- A rope sheave inside a boom's middle tube turns on this fixed axle.
- Datum: the inner face of the tube's wall, which is 2.5 mm thick. Outside it another tube slides close by, so nothing may stand proud there.
- A rope keeper lies on the wall. Its floor is 1.5 mm thick with a 7.97 mm hole, and its rim is 7.3 mm high.
- The sheave has a lined bush of 8 mm bore and is 5 mm wide. Its groove runs 4.5 mm from the wall.
- The inner tube passes 10 mm from the wall.
- Both legs of the rope pull the same way, with up to 760 N each.
- The sheave turns slowly, without oil, in damp and dust.
- One in each of 30 booms a year.

With only 10 mm between the tubes, the axle has to be a short headed pin. It is 8 mm in diameter and 7.3 mm long, level with the keeper's rim. A 12 mm head, 1.2 thick, holds the sheave on and leaves 1.5 mm to the inner tube. The pin is a press fit in the keeper's floor, so both go in as one unit.

Nothing may stand out beyond the wall, so a countersunk M4 screw comes from outside into a thread that runs right through the pin. Its cone centres the pin and carries the rope's pull: 1,520 N over 8.8 mm² is 173 MPa in shear. The pull also tips the pin on its 4 mm radius, which adds up to 2.2 kN of tension, so the screw must be a high-tensile one.

I turn it from 303 stainless bar in two chuckings. It machines cleanly and gives the dry bush a surface that won't rust.

The part in OpenSCAD (millimetres):

```openscad
// Sheave stub.

$fn = 96;

SHEAVE_PIN_D = 8;
KEEPER_H = 7.3;
keeper_d = SHEAVE_PIN_D + 4;
top = KEEPER_H + 1.2;
lead = 0.2;
m = 4;
eps = 0.01;

// The stub; its square outside corners get a lead-in chamfer.
module turned() {
    rotate_extrude()
        polygon([
            [0, 0],
            [SHEAVE_PIN_D / 2 - lead, 0],
            [SHEAVE_PIN_D / 2, lead],
            [SHEAVE_PIN_D / 2, KEEPER_H],
            [keeper_d / 2 - lead, KEEPER_H],
            [keeper_d / 2, KEEPER_H + lead],
            [keeper_d / 2, top - lead],
            [keeper_d / 2 - lead, top],
            [0, top]
        ]);
}

// Threads at their major diameter.
module tapped() {
    translate([0, 0, -eps])
        cylinder(d = m, h = top + 2 * eps);
}

difference() {
    turned();
    tapped();
}
```
